- Sits behind a window in a sweeping robot's brow, and holds a laser range finder that looks out through it.
- Datum: the middle of the window, on the inside of the 1.5 mm steel brow.
- Window: 74 × 36 mm, corner radius 3.
- Range finder: plate 81 × 22 × 2 mm, to be fixed 12 mm behind the datum by two 2.9 mm tapping screws, 9.5 long, at ±36. Two 12 mm lenses at ±9 stand 2 mm forward of the plate.
- Clear view from every point of the lenses: 50° to each side, 35° up and down.
- Nothing may show through the window but the finder's dark middle and a plain dark recess.
- Sun, rain splashes and dust.
- 300 a year, with no money for a mould.

At 300 a year and without a mould, this is printed, in ASA because it stands in the sun. It prints on its back, so the recess opens upward and needs no support.

The recess matches the window at the front, 74 × 36, and narrows to 48 × 18 at the rear, which hides the ends of the finder's plate but passes both lenses. From a lens's outer edge, 10 mm deep, the window's edge is 22 mm aside. With the brow's 1.5 mm that makes 62° to the side, and 46° up and down.

The block is 86 × 48 mm, so a 6 mm land runs all round the window for bonding to the brow.

Because the recess narrows, there is solid material behind its ends just where the screws come. Their 2.3 mm pilot holes are 8.2 deep, for the 7.5 mm of screw left after the finder's plate. At their ends 1.5 mm of plastic remains to the recess's sloping wall.

CAD program (CadQuery, mm):

```python
"""Window funnel."""

import cadquery as cq

WINDOW_W = 74
WINDOW_H = 36
WINDOW_DEPTH = 12
FINDER_PITCH = 72
TAPPING_PILOT = 2.3


def make_window_funnel():
    """Recess of a brow window; z = 0 is the inside of the brow."""
    body = (
        cq.Workplane("XY")
        .rect(WINDOW_W + 12, WINDOW_H + 12)
        .extrude(-WINDOW_DEPTH)
        .edges("|Z")
        .fillet(6)
    )

    mouth = cq.Sketch().rect(WINDOW_W, WINDOW_H).vertices().fillet(3).reset()
    throat = cq.Sketch().rect(WINDOW_W - 26, WINDOW_H - 18).vertices().fillet(3).reset()
    funnel = (
        cq.Workplane("XY")
        .placeSketch(
            mouth,
            throat.moved(cq.Location(cq.Vector(0, 0, 1 - WINDOW_DEPTH))),
            throat.moved(cq.Location(cq.Vector(0, 0, -WINDOW_DEPTH))),
        )
        .loft(ruled=True)
    )

    pilots = (
        cq.Workplane("XY", origin=(0, 0, -WINDOW_DEPTH))
        .pushPoints([(-FINDER_PITCH / 2, 0), (FINDER_PITCH / 2, 0)])
        .circle(TAPPING_PILOT / 2)
        .extrude(8.2)
    )
    return body.cut(funnel).cut(pilots)


result = make_window_funnel()
```
